A saw frame slides on a 115 mm column. Its guide consists of two thick end blocks, each 180 mm square with a bush inside, and a hollow body that holds them apart. You design the body.

Zero is the top face of the lower block; the upper block begins at 285. Both are centred on the column and will be welded to the body all round, then bored in line. Flat plates are welded to the body's sides: a cheek on the right, a lift bracket behind, a housing wall on the left. They need flat faces flush with the blocks.

The frame weighs 6.5 kN. Take its centre 415 mm to the side of the lift point, which bends the body with 2.7 kN m. The column must not touch it. We need 300 a year.

Flat sides flush with 180 mm blocks point to standard square tube, 180 x 180. It is sawn to 285 mm. Square ends, with faces flush with the blocks, leave neither a corner for a fillet nor a groove, and grinding the weld flat for the plates would take it all away. So both ends have an outside bevel of 5 mm at 45°, which leaves 3 mm of the wall square; the weld fills it all round and is ground flush where the plates cross it. Four plates welded into a box would add four long seams and their distortion, just where two bores must line up.

The wall is 8 mm. The section modulus is then about 295 cm³, and 2.7 kN m gives 9 N/mm², or about 14 in the 5 mm deep welds, so the sleeve stays stiff and the wall is thick enough for the plates' welds. Inside, 164 mm leaves 24.5 mm all round the column.

S235 suits the welding and the stress relief before boring. The tube's own corner radius, 12 mm outside, stays as it is.

CAD program (FreeCAD, mm):

```python
"""Sleeve tube. Heights are the machine's: the brief's zero, the lower block's top face, is at z = 960."""

import FreeCAD as App
import Part
from FreeCAD import Vector


def about(size, middle=0):
    """The two ends of a size that is centred on middle."""
    return middle - size / 2, middle + size / 2


SLEEVE, SLEEVE_Z, SLEEVE_END = 180, (900, 1305), 60
BEVEL = 5  # outside, at both ends: the groove for the welds to the blocks


def prism(u, v, radius, span):
    """A rectangle with round corners, extruded along z."""
    (u0, u1), (v0, v1), z = u, v, span[0]
    k = radius * (1 - 0.5 ** 0.5)  # from a corner's sides to the middle of its arc
    outline = Part.Wire([
        Part.makeLine(Vector(u0 + radius, v0, z), Vector(u1 - radius, v0, z)),
        Part.Arc(Vector(u1 - radius, v0, z), Vector(u1 - k, v0 + k, z), Vector(u1, v0 + radius, z)).toShape(),
        Part.makeLine(Vector(u1, v0 + radius, z), Vector(u1, v1 - radius, z)),
        Part.Arc(Vector(u1, v1 - radius, z), Vector(u1 - k, v1 - k, z), Vector(u1 - radius, v1, z)).toShape(),
        Part.makeLine(Vector(u1 - radius, v1, z), Vector(u0 + radius, v1, z)),
        Part.Arc(Vector(u0 + radius, v1, z), Vector(u0 + k, v1 - k, z), Vector(u0, v1 - radius, z)).toShape(),
        Part.makeLine(Vector(u0, v1 - radius, z), Vector(u0, v0 + radius, z)),
        Part.Arc(Vector(u0, v0 + radius, z), Vector(u0 + k, v0 + k, z), Vector(u0 + radius, v0, z)).toShape(),
    ])
    return Part.Face(outline).extrude(Vector(0, 0, span[1] - span[0]))


span = (SLEEVE_Z[0] + SLEEVE_END, SLEEVE_Z[1] - SLEEVE_END)
p = prism(about(SLEEVE), about(SLEEVE), 12, span)
p = p.makeChamfer(BEVEL, [e for e in p.Edges if e.BoundBox.ZLength < 1])  # the outlines of both ends
p = p.cut(prism(about(SLEEVE - 16), about(SLEEVE - 16), 4, span))

result = p
Part.show(result)
```
